- Closes a lithium battery's case and locks the pack in a quadcopter; finger and thumb must free and draw it in one pinch. V-0 required.
- 100,000 a year.
- Datum: z 0 on the craft's seam, x 0 in the middle, tail +y.
- Case below: 23 mm wide, y −10 to 45, rim at z 0.9, walls 1.1 mm, PC-ABS V0. The lid is welded to its rim by ultrasound, except along the latch.
- Bay roof: underside at z 2.35. Its catch is the edge at y 36.3 of a window 8.2 mm wide that starts at y 33.1. The pack enters toward −y.
- Five contact blades at 2.5 mm pitch, 0.6 thick, hang from above at y −9.3 to −5.8 and enter through the nose.
- A foam pad, 13.5 × 19 × 3, sits under the lid and presses on the cell, whose top is at z −1.1.
- At the tail, the case stops anything 12 mm wide that dips below z −1.6.

One pinch has to unlock and pull, so the latch is a tongue of the lid itself, ending at the tail where the thumb lies. It is 12 mm wide, 1.7 mm thick and free from y 26.

Its barb, 7 mm wide and 1 mm high, has a ramp toward the nose and a steep face at y 36.3. It overlaps the catch by 0.65 mm. I estimate about 10 N to free it, still to be tested. If someone squeezes harder, the case stops the end after 1.9 mm. The strain is then about 1.5 × 1.7 × 1.9 / 18.5² = 1.4%, which PC-ABS V0 should bear. A rib thickens the lid across the tongue's root.

The rest is a 1.1 mm plate, so its top at z 2 clears the roof by 0.35 mm. A 12 mm wide opening at the nose lets the five blades in. Small ribs underneath enter the case and centre the lid. The foam is squeezed from 3 to 2 mm and keeps the cell still.

Only the weld holds the lid on against the foam. Flat on flat, the rim would melt unevenly and the lid could come off, so the underside has a ridge 0.3 mm high and 0.6 mm wide that gathers the ultrasound. It follows the middle of the case's rim, except at the rounded corners, the latch and the blades' opening. It melts in the weld and lets the lid down on the rim.

The part in CadQuery (millimetres):

```python
"""Battery lid. With the latch, whose barb catches in the bay's roof. One pinch of the pack's tail frees it and draws the pack"""

import cadquery as cq

DRAFT = 1
WALL = 1.1
TAIL_Y = 39
CELL_Y = -1.4
PACK_W = 23
PACK_FRONT = -10
PACK_END = TAIL_Y + 6
PACK_TOP = 2
LID_Z = PACK_TOP - WALL
CARD_Y = PACK_FRONT + 5
LATCH_W = 12
LATCH_T = 1.7
LATCH_ROOT = 26.5
LATCH_END = PACK_END + 0.5
BARB_W, BARB_Y, BARB_L, BARB_H = 7, 36.3, 2.6, 1
GRIP_Y, GRIP_H = (PACK_END - 3.4, PACK_END - 1), 0.7  # ridges for the thumb
WELD_W, WELD_H = 0.6, 0.3  # the ridge that melts in the weld
BLADES = 5
BLADE_PITCH = 2.5


def wall(x0, x1, y0, y1, z0, z1, radius=0, draft=DRAFT, pair=False):
    """A drafted block: the rectangle between its edges lies at z0 and narrows toward z1; with pair, also its mirror image."""
    sketch = cq.Sketch().rect(x1 - x0, y1 - y0)
    if radius:
        sketch = sketch.vertices().fillet(radius)
    block = (
        cq.Workplane("XY", origin=((x0 + x1) / 2, (y0 + y1) / 2, z0))
        .placeSketch(sketch)
        .extrude(z1 - z0, taper=draft)
    )
    return block.union(block.mirror("YZ")) if pair else block


half, way = PACK_W / 2, (BLADES - 1) * BLADE_PITCH / 2 + 1
lid = (
    wall(-half, half, PACK_FRONT, PACK_END, LID_Z, PACK_TOP, 1.2, draft=0)
    .union(wall(-LATCH_W / 2, LATCH_W / 2, PACK_END - 3, LATCH_END, LID_Z, PACK_TOP, 1, draft=0))
    .cut(wall(LATCH_W / 2, LATCH_W / 2 + 1.1, LATCH_ROOT - 0.5, PACK_END + 1, LID_Z, PACK_TOP, 0.5, draft=0, pair=True))
    .cut(wall(-way, way, PACK_FRONT - 1, CARD_Y - 0.2, LID_Z, PACK_TOP, 0.3, draft=0))  # the blades' way
)

barb = (
    cq.Workplane("YZ")
    .polyline([
        (BARB_Y - BARB_L, PACK_TOP),
        (BARB_Y, PACK_TOP),
        (BARB_Y - 0.02, PACK_TOP + BARB_H),
        (BARB_Y - 0.6, PACK_TOP + BARB_H),
    ])
    .close()
    .extrude(BARB_W / 2, both=True)
)
lid = lid.union(barb)
for y in GRIP_Y:
    lid = lid.union(wall(0.5 - LATCH_W / 2, LATCH_W / 2 - 0.5, y - 0.4, y + 0.7, PACK_TOP, PACK_TOP + GRIP_H, 0.4, draft=5))

rim = half - WALL / 2  # the middle of the case's side walls
lid = (
    lid.union(wall(-LATCH_W / 2, LATCH_W / 2, LATCH_ROOT - 3, LATCH_END, LID_Z, PACK_TOP - LATCH_T, 1))
    .union(wall(WALL + 0.1 - half, half - WALL - 0.1, LATCH_ROOT - 6, LATCH_ROOT - 0.6, LID_Z, PACK_TOP - LATCH_T, 0.5))  # rib across the latch's root
    .union(wall(half - WALL - 1.15, half - WALL - 0.1, CELL_Y + 1, CELL_Y + 7, LID_Z, PACK_TOP - LATCH_T, pair=True))  # ribs that enter the case
    .union(wall(rim - WELD_W / 2, rim + WELD_W / 2, PACK_FRONT + 1.2, PACK_END - 1.2, LID_Z, LID_Z - WELD_H, draft=40, pair=True))  # weld ridge, along the sides
)
for y in (PACK_FRONT + WALL / 2, PACK_END - WALL / 2):  # and beside the blades' way and the latch
    lid = lid.union(wall(LATCH_W / 2 + 1.4, half - 1.2, y - WELD_W / 2, y + WELD_W / 2, LID_Z, LID_Z - WELD_H, draft=40, pair=True))

result = lid
```
